At the free end of two of a router's ball screws, a 608 bearing (22 x 7 mm) needs a seat in which it can slide as the screw warms. The seat's carrier stands in a pocket 60 mm wide and at least 16 mm long, whose floor is 19 mm from the screw's axis and has two M6 threads, 40 mm apart across the screw; on the other side a moving plate passes 15 mm from the axis. The same part stops the slide: the 8.5 mm head of a screw on that plate, centred 9 mm beside the axis and standing 5 mm out of the plate, runs into it with up to 1,280 N; 240 are made a year.

The stop sets the shape. The screw head reaches down to 10 mm from the axis, so a square boss of 27 mm, 13.5 mm high, gives it 3.5 mm to meet and still clears the moving plate by 1.5 mm. A round boss would fall away there.

The boss leaves 2.5 mm round the 22 mm bore. The bore runs straight through all 13 mm, so the 7 mm bearing has 3 mm on each side to move.

Two ears make the foot 54 mm wide. Their M6 heads sit in 11 mm counterbores, which leave just 1 mm of wall on either side; such walls ask for steel. A blow at the stop tries to tip the block: 1,280 x 30.75 / 6.5 / 2 = 3.0 kN on each screw, which M6 bears.

It is milled from C45, with foot and bore in one setting, and nickel plated. The bore must measure 22 H7 with the nickel on: a coat of 0.01 mm takes 0.02 mm off the diameter, about all that H7 gives, and the bearing could stick.

The part in CadQuery (millimetres):

```python
"""Floating support. The bearing slides in its bore as the screw warms."""

import cadquery as cq

BOTH = (1, -1)
CLEAR = {2: 2.4, 2.5: 2.9, 3: 3.4, 4: 4.5, 5: 5.5, 6: 6.6, 8: 9}
COUNTERBORE = {2.5: 5, 3: 6.5, 4: 7.5, 5: 9.5, 6: 11, 8: 14}
LEAD_IN = 0.5
STACK = 30  # from the face round the pocket to the moving plate; the ball screw lies halfway
FLOAT_D = 22
CAP_H = 27
EAR_TOP, SUPPORT_POCKET = 6, 4
X_SUPPORT = dict(width=54, boss=27, base=STACK / 2 + SUPPORT_POCKET, screw=6, span=40, sink=8.5)
FLOAT_T = 13


def support_features(thick, width, boss, base, screw, span, sink):
    body = (
        cq.Workplane("XY")
        .center(0, (EAR_TOP - base) / 2)
        .rect(width, base + EAR_TOP)
        .extrude(-thick)
        .union(cq.Workplane("XY").rect(boss, CAP_H).extrude(-thick))
    )
    return (
        body.copyWorkplane(cq.Workplane("ZX", origin=(0, EAR_TOP, -thick / 2)))
        .pushPoints([(0, s * span / 2) for s in BOTH])
        .cboreHole(CLEAR[screw], COUNTERBORE[screw], sink)
    )


result = (
    support_features(FLOAT_T, **X_SUPPORT)
    .copyWorkplane(cq.Workplane("XY"))
    .hole(FLOAT_D)
    .faces(">Z")
    .edges("%CIRCLE")
    .chamfer(LEAD_IN)
)
```
